Two 17 x 35 x 10 mm ball bearings carry a drone's rotor shaft in an aluminium housing. A wave spring pushes the lower bearing's outer ring upward to preload the balls. Needed: a stop between the two outer rings, which limits that movement and then passes load to the upper ring.

- An aluminium sleeve on the shaft, 24.0 mm long and 21.5 mm in outside diameter, sets the distance between the inner rings. It rotates.
- In normal running the stop must leave the spring free to act, with no more than 0.3 mm of travel.
- Housing bore 35.02 mm, narrowing to 34.97 mm just below the upper bearing.
- Touch the outer rings only outside a diameter of 30 mm; seals lie within.
- Worst axial load 450 N.
- Four to a drone, 20,000 a year.

Length is the size that matters. At 23.8 mm the ring is 0.2 mm shorter than the rotating sleeve, so the spring can load the balls before the stop closes. Aluminium matches the sleeve and the housing, and the gap hardly changes as the motor warms.

The outside is 34.8 mm, which drops freely through the bore even where it narrows to 34.97 mm. The bore is 31 mm, clear of the bearing seals and 4.75 mm from the rotating sleeve all round. That leaves a wall of 1.9 mm and an area of 196 mm², so 450 N gives only 2.3 MPa; strength does not set the wall.

The ring is turned, bored and parted off tube. Turning gives the length and square ends that a sawn ring would not, and starting from tube wastes little metal.

The part in FreeCAD (millimetres):

```python
"""Outer spacer."""

import FreeCAD as App
import Part
from FreeCAD import Vector

BEARING_D, BEARING_W, BEARING_Z = 35, 10, (44, 78)  # 6003

SPACER_L = BEARING_Z[1] - BEARING_Z[0] - BEARING_W
SPACERS = {"outer": (BEARING_D - 0.2, 31, SPACER_L - 0.2)}


def spacer(outside, bore, length):
    return Part.makeCylinder(outside / 2, length).cut(Part.makeCylinder(bore / 2, length))


result = spacer(*SPACERS["outer"])
Part.show(result)
```
